A robot arm keeps its tool level through a parallelogram, and this rod is one long side of it. Any stretch tilts the tool.

- Two parallel pins, 1,220 mm apart within 0.1 mm, stand out from flat faces in one plane.
- On each pin run two tapered roller bearings, 45 x 75 x 20 mm, with a 50 x 68 x 7 mm seal on the side of the faces. A cap with four M6 screws on radius 47 closes the outer side and preloads the bearings.
- The bearings need grease, in and out.
- Between the pins, a round flange stands 6 mm out of the plane of the faces, and the rod passes over it.
- A cable channel lies on the rod's outer side, held by M6 screws at 300 and 1,000 mm from the lower pin.
- Load: 18 kN, pull and push. The shortest lever is 158 mm.
- Forty a year, in wood dust.

Stiffness matters more than strength here. In ductile iron, a shank of 52 x 32 mm has about 1,500 mm² left at the channel's screws. At 18 kN that is 12 MPa, and the rod stretches by 18,000 x 1,220 / (165,000 x 1,500) = 0.09 mm. On a 158 mm lever this tilts the tool by 0.03 degrees.

Eyes and shank are sand-cast in one, with 2 degrees of draft from the middle plane. The eyes are 56 mm wide, for two bearings, the seal and the cap's spigot. They start 2 mm off the pins' faces, and the shank lies in their middle, so it passes the flange with 8 mm to spare.

The eyes are bored: 75 mm from the cap's side for both bearings, and 68 mm from the other for the seal. Each has two threaded grease ports, opposite one another. Two 6.6 mm holes near the ends hold the casting to the machine table, so the bearing seats of both eyes are bored in one clamping and keep their distance.

CAD program (CadQuery, mm):

```python
"""Rear rod: X from the lower pin to the upper one; z = 0 in the middle of the eyes, 30 outside the pins' faces, +z to the caps and the cable channel."""

import math
import cadquery as cq

LOWER_ARM = 1220
DRAFT = 2
LEAD = 1
PLUG, PLUG_L = 8, 10  # in the grease ports
FIXTURE_D = 6.6  # holes by which a casting is screwed to the machine's table
PITCH = {6: 1, 8: 1.25}
BEARING_S = (45, 75, 20, 15.5)
SEAL_S = (50, 68, 7)
CAGE_ROOM = 4
EYE_W = 56
EYE_R = 58
CAP_SCREWS = (47, 4, 6)
CHANNEL_SCREWS = (300, 1000)
REAR_ROD_SECTION = (52, 32)
ROD_FIXTURE = 95


def polar(radius, angle):
    return cq.Vector(radius * math.cos(math.radians(angle)), radius * math.sin(math.radians(angle)))


def xy(point):
    return point.toTuple()[:2]


def belt(circles):
    """The outline that runs anticlockwise round circles (x, y, r); a negative r is a hollow corner."""
    circles = [(cq.Vector(x, y), r) for x, y, r in circles]
    pairs = list(zip(circles, circles[1:] + circles[:1]))
    normals = [math.degrees(math.atan2((b - a).y, (b - a).x) - math.acos((p - q) / (b - a).Length)) for (a, p), (b, q) in pairs]
    start, radius = circles[0]
    outline = cq.Workplane("XY").moveTo(*xy(start + polar(radius, normals[0])))
    for (_, (b, q)), now, then in zip(pairs, normals, normals[1:] + normals[:1]):
        turn = (then - now) % 360 if q > 0 else -((now - then) % 360)
        outline = (
            outline.lineTo(*xy(b + polar(q, now)))
            .threePointArc(xy(b + polar(q, now + turn / 2)), xy(b + polar(q, now + turn)))
        )
    return outline.close()


def point_depth(d):
    return d / 2 / math.tan(math.radians(59))


def tapped(places, d, depth):
    """Blind threads, with the core hole three pitches deeper."""
    core, deep = round(d - PITCH[d] - 0.01, 1), depth + 3 * PITCH[d]
    hole = (
        cq.Workplane("XZ")
        .polyline([(0, -deep - point_depth(core)), (core / 2, -deep), (core / 2, -depth), (d / 2, -depth), (d / 2, 0), (0, 0)])
        .close()
        .revolve(360, (0, 0, 0), (0, 1, 0))
        .val()
    )
    return places.eachpoint(lambda loc: hole.moved(loc), True)


def eye_ports(x):
    """Grease goes in and out between the cups."""
    core, thread = round(PLUG - PITCH[PLUG] - 0.01, 1), PLUG_L + 5
    rim = EYE_R + 1.5
    bottom = rim - (EYE_R - BEARING_S[1] / 2 + 4)
    return (
        cq.Workplane("XY", origin=(x, 0, SEAL_S[2] + CAGE_ROOM + BEARING_S[2] - EYE_W / 2))
        .polyline([(0, bottom), (core / 2, bottom), (core / 2, rim - thread), (PLUG / 2, rim - thread), (PLUG / 2, rim), (0, rim)])
        .close()
        .revolve(360, (0, 0, 0), (0, 1, 0))
        .mirror("XZ", union=True)
    )


def bearing_eye(part, x):
    """The seats for seal, bearings and cap in a rod's eye."""
    bearing, seal, face = BEARING_S[1] / 2, SEAL_S[1] / 2, EYE_W / 2
    shoulder = SEAL_S[2] + CAGE_ROOM - face
    seats = (
        cq.Workplane("XZ", origin=(x, 0, 0))
        .polyline([
            (0, -face),
            (seal + LEAD / 2, -face),
            (seal, -face + LEAD / 2),
            (seal, shoulder),
            (bearing, shoulder),
            (bearing, face - LEAD),
            (bearing + LEAD, face),
            (0, face),
        ])
        .close()
        .revolve(360, (0, 0, 0), (0, 1, 0))
    )
    screws = cq.Workplane("XY", origin=(x, 0, face)).polarArray(CAP_SCREWS[0], 45, 360, CAP_SCREWS[1])
    return part.cut(seats).cut(eye_ports(x)).cut(tapped(screws, CAP_SCREWS[2], 14))


def rod_body(length, section):
    depth, width = section
    neck = 160
    outline = belt([(0, 0, EYE_R - 6), (neck, -depth / 2 - 300, -300), (length - neck, -depth / 2 - 300, -300), (length, 0, EYE_R - 6), (length - neck, depth / 2 + 300, -300), (neck, depth / 2 + 300, -300)])
    eyes = (
        cq.Workplane("XY")
        .pushPoints([(0, 0), (length, 0)])
        .circle(EYE_R + 1)
        .extrude(EYE_W / 2, taper=DRAFT)
    )
    return (
        outline.extrude(width / 2, taper=DRAFT)
        .faces(">Z").edges().fillet(7)
        .union(eyes)
        .mirror("XY", union=True)
    )


def levelling_rod(length, section):
    fixture_holes = (
        cq.Workplane("XY")
        .pushPoints([(ROD_FIXTURE, 0), (length - ROD_FIXTURE, 0)])
        .circle(FIXTURE_D / 2)
        .extrude(50, both=True)
    )
    body = rod_body(length, section).cut(fixture_holes)
    return bearing_eye(bearing_eye(body, 0), length)


channel_screws = (
    cq.Workplane("XY", origin=(0, 0, REAR_ROD_SECTION[1] / 2))
    .pushPoints([(x, 0) for x in CHANNEL_SCREWS])
)
rod = levelling_rod(LOWER_ARM, REAR_ROD_SECTION).cut(tapped(channel_screws, 6, 16))

result = rod
```
